In a drop dispenser a plastic cartridge stem is squeezed by quick pulses from a piezo ring. This piece passes the pulses from the ring to the stem.

Measure from the stem's vertical axis. The stem is 3.2 in diameter and parallel over the 6 mm of height where it is gripped. An opposing plunger presses it against this piece with 7.6 N, and the two faces must stay 1.6 apart, half on each side of the axis. The ring's front end lies 12.0 from the axis; it is 6 outside and 2.5 inside. An M2 bolt comes through it and reaches 4 mm further, pulling with 350 N. The bolt's head sits in a round backing mass behind the ring, which a set screw on an upright flat keeps from turning. The piece moves in a bore of 6.5 and must not rub there. Pulses reach 60 N, up to 10,000 a second, with a stroke below a micron. The stem must stand upright each time a cartridge is changed. Reagent may splash on it. Make 40 a year.

Any softness here swallows a stroke of under a micron, so I make it solid, short and of metal: a plunger of stainless 303, turned, notched, tapped and passivated. Stainless also stands the splashes.

It is 11.2 long, which fills the distance from the ring to the face 0.8 from the axis. At 5.95 in diameter it is nearly as wide as the ring and keeps about 0.27 from the bore all round.

A notch 0.8 deep runs across the face along the stem. Its radius is 1.59 against the stem's 1.6, so the stem beds on the notch's two edges and can't rock. That sets it as upright as the notch itself. The piece is round and could turn on its bolt, so a jig must hold the notch parallel to the backing mass's flat while the bolt is tightened; friction under the 350 N then keeps it there.

The M2 thread in the rear is cut a little deeper than the bolt reaches. Four millimetres of grip carry 350 N at roughly 28 MPa of shear. Some 4 mm of solid metal remain between the drilled hole and the notch, in the direct path of the pulse.

CAD program (build123d, mm):

```python
"""Fixed jaw. Its notched face lies on z = 0, 0.8 from the stem's axis; z runs level toward the stem, and x along the stem."""

from typing import NamedTuple
from build123d import *

UP = (0, 0, 1)
RIGHT = (1, 0, 0)
STEM_D = 3.2
JAW_D = 6
JAW_GAP = 0.8
FIXED_JAW_L = 11.2
PITCH = {2: 0.4, 2.5: 0.45, 3: 0.5, 4: 0.7, 5: 0.8, 6: 1, 8: 1.25}
ON_BASE = (Align.CENTER, Align.CENTER, Align.MIN)


class Holes(NamedTuple):
    """Like holes that start at spots and run one way."""

    spots: list
    along: tuple
    d: float
    depth: float
    through: bool = True
    tap: float = 0
    pitch: float = 0
    thread: float = 0
    ream: bool = False
    sink: float = 0
    seat: float = 0
    seat_depth: float = 0


def tapped_blind(spots, along, size, grip):
    pitch = PITCH[size]
    return Holes(spots, along, round(size - pitch + 0.001, 1), grip + 4.5 * pitch, False, size, pitch, grip + 2 * pitch)


def drill(table):
    """Cuts a table of holes into the part that is being built."""
    for h in table.values():
        r = (h.tap or h.d) / 2
        rim = [(h.seat / 2, 0), (h.seat / 2, h.seat_depth), (r, h.seat_depth)] if h.seat else [(h.sink / 2, 0), (r, h.sink / 2 - r)] if h.sink else [(r, 0)]
        wall = [(r, h.thread), (h.d / 2, h.thread), (h.d / 2, h.depth)] if h.tap and h.thread < h.depth else [(r, h.depth)]
        point = (0, h.depth + (0 if h.through else 0.3 * h.d))
        tool = Solid.revolve(Face(Wire.make_polygon([(a, 0, b) for a, b in [(0, 0), *rim, *wall, point]])), 360, Axis.Z)
        with Locations(*[Plane(spot, z_dir=h.along) for spot in h.spots]):
            add(tool, mode=Mode.SUBTRACT)


def boss(spots, along, d, length, mode=Mode.ADD):
    """Cylinders that start at spots and run one way."""
    with Locations(*[Plane(spot, z_dir=along) for spot in spots]):
        Cylinder(d / 2, length, align=ON_BASE, mode=mode)


def corners(sketch, points):
    """The sketch's vertices that lie nearest to these points."""
    return [sketch.vertices().sort_by_distance((*p, 0))[0] for p in points]


def outline(*points):
    """A polygon of points (x, y) or (x, y, corner radius)."""
    with BuildSketch() as sketch:
        Polygon(*[p[:2] for p in points], align=None)
        for r in sorted({p[2] for p in points if len(p) > 2}):
            fillet(corners(sketch, [p[:2] for p in points if p[2:] == (r,)]), r)
    return sketch.sketch


def turned(*points):
    """Revolves a half section of points (radius, z) about z."""
    revolve(Plane.XZ * outline(*points), Axis.Z)


JAW_FIT, NOTCH_R = JAW_D - 0.05, 3.175 / 2
NOTCH_DEEP = STEM_D / 2 - JAW_GAP
FIXED_JAW_HOLES = {"bolt": tapped_blind([(0, 0, -FIXED_JAW_L)], UP, 2, 4)}
holes = FIXED_JAW_HOLES
length = FIXED_JAW_L
holes = holes

with BuildPart() as piece:
    turned((0, -length), (JAW_FIT / 2 - 0.3, -length), (JAW_FIT / 2, 0.3 - length), (JAW_FIT / 2, -0.3), (JAW_FIT / 2 - 0.3, 0), (0, 0))
    boss([(-JAW_D, 0, NOTCH_R - NOTCH_DEEP)], RIGHT, 2 * NOTCH_R, 2 * JAW_D, Mode.SUBTRACT)
    drill(holes)

result = piece.part
```
